The idler of a rubber track has to slide 40 mm to set the tension and then be locked there. This block holds the idler's axle sleeve, 72 mm in diameter and 49.8 mm long, between two frame plates 50 mm apart. From the axle, each plate has two 11 mm slots for M10 screws, 25 mm behind and 50 mm to either side at mid-travel. An M16 adjusting screw comes from behind on the centre line, and its tip lies 48 to 88 mm from the axle over the travel; its collar stays at least 154 mm away. Track horns pass at a radius of 123 mm. Adjustment takes 2 kN; once locked, drive and preload can pull with 7 kN along the slide. Mud gets in, and the yearly need is 120.

The block is milled from 6061-T6 plate to 49.9 mm thick. It slides between the plates with 0.1 mm of play, and that gap closes when they are clamped.

A 72 mm bore takes the sleeve, held by retaining compound, with a 10 mm wall round it. Two lobes carry M10 threads right through, so a screw enters from each side and four screws draw the plates onto the block. At an assumed 20 kN each and a friction of 0.15, they hold 4 × 20 × 0.15 = 12 kN against the 7 kN pull. The adjusting screw then carries no driving load.

The tail reaches 110 mm behind the axle. There the M16 screw has 22 mm of thread engaged with the idler fully out and 62 mm with it fully in. Its tip still stops 12 mm short of the sleeve. The lobes reach about 70 mm from the axle, well inside the horns.

CAD program (FreeCAD, mm):

```python
"""Tension carrier."""

import math
import FreeCAD as App
import Part
from FreeCAD import Vector

FRAME_GAP = 50
CLAMP_SCREWS = [(-25, 50), (-25, -50)]  # from the idler


def sin(degrees):
    return math.sin(math.radians(degrees))


def cos(degrees):
    return math.cos(math.radians(degrees))


def polar(r, angle, centre=(0, 0)):
    return Vector(centre[0] + r * cos(angle), centre[1] + r * sin(angle), 0)


def leaving(a, b):
    """The angle on circle a (x, y, r) at which a band that runs anticlockwise leaves it for circle b."""
    lean = (a[2] - b[2]) / math.dist(a[:2], b[:2])
    return math.degrees(math.atan2(b[1] - a[1], b[0] - a[0]) - math.acos(lean))


def band(*circles):
    """A face bounded by a band round circles (x, y, r)."""
    edges = []
    for k, (x, y, r) in enumerate(circles):
        following = circles[(k + 1) % len(circles)]
        on, off = leaving(circles[k - 1], circles[k]), leaving(circles[k], following)
        sweep = (off - on) % 360
        edges.append(Part.Arc(*[polar(r, on + sweep * share, (x, y)) for share in (0, 0.5, 1)]).toShape())
        start, end = polar(r, off, (x, y)), polar(following[2], off, following)
        edges.append(Part.LineSegment(start, end).toShape())
    return Part.Face(Part.Wire(edges))


def holes(d, places, height):
    """Cylinders for holes through a plate centred on the XY plane."""
    return [Part.makeCylinder(d / 2, height + 2, Vector(x, y, -height / 2 - 1)) for x, y in places]


CARRIER_W, CARRIER_TAIL = FRAME_GAP - 0.1, 110

profile = band((0, 0, 46), (*CLAMP_SCREWS[0], 14), (6 - CARRIER_TAIL, 14, 6), (6 - CARRIER_TAIL, -14, 6), (*CLAMP_SCREWS[1], 14))
profile.translate(Vector(0, 0, -CARRIER_W / 2))
carrier = profile.extrude(Vector(0, 0, CARRIER_W))

cutters = holes(72, [(0, 0)], CARRIER_W)
cutters += holes(10, CLAMP_SCREWS, CARRIER_W)  # tapped M10: once the track is taut, four screws draw both frame plates onto the carrier
for cutter in cutters:
    carrier = carrier.cut(cutter)

carrier = carrier.cut(Part.makeCylinder(8, CARRIER_TAIL - 30, Vector(-CARRIER_TAIL, 0, 0), Vector(1, 0, 0)))  # tapped M16

result = carrier
Part.show(result)
```
